A drive's plug includes a two-pin factory header. Design its pin.

The mating socket takes 0.5 mm square pins at 2 mm pitch. Measure back from the plug's front face, and down from the circuit board's solder face, which looks down at the pin. The pin's axis is 4.4 mm down. It stands in an open well whose floor is 4.9 mm back; behind that is a plastic wall to 6.8 mm, moulded round the pin. The board's edge is at 7.1 mm, and its pads end at 8.9 mm. The pin must stay inside the front face.

Pulling the socket off may drag each pin with 5 N, and the solder joint should not feel it. It is used a few times in the factory only. 10 million a year.

The pin has to go from the well up to a board 4.4 mm higher. Bending a 0.5 mm square wire twice would need radii and would spring back. I blank the cranked shape flat from 0.5 mm brass C260 instead. The blank is also 0.5 mm wide along the pin, so the section comes out square without any bending.

The riser stands in the middle of the 1.9 mm back wall, with 0.7 mm of plastic before and behind it. Pulled with 5 N, it bears on roughly 3.6 x 0.5 = 1.8 mm² of plastic, less than 3 MPa, and the solder joint is spared.

The straight pin reaches 4.6 mm into the well and ends 0.3 mm inside the front face. The tail lies flat against the board for 1.8 mm. Corners are rounded at 0.2 mm, which helps the socket on. Nickel and a thin layer of gold keep it solderable and clean.

The model, in CadQuery:

```python
"""Header pin, drawn flat: X runs forward, with the plug's front face at 73.3, and Y runs up, with the board's solder face at 24."""

import cadquery as cq

BOARD_Z = 24
PLUG_BACK = 66.5
HEADER_PIN_Z = 19.6
HEADER_PIN_T = 0.5
HEADER_TAIL_X = 64.4

t, z, x = HEADER_PIN_T, HEADER_PIN_Z - HEADER_PIN_T / 2, PLUG_BACK + 0.7

result = (
    cq.Workplane("XY")
    .polyline([
        (x, z),
        (73, z),
        (73, z + t),
        (x + t, z + t),
        (x + t, BOARD_Z),
        (HEADER_TAIL_X, BOARD_Z),
        (HEADER_TAIL_X, BOARD_Z - t),
        (x, BOARD_Z - t),
    ])
    .close()
    .extrude(t)
    .edges("|Z")
    .fillet(0.2)
)
```
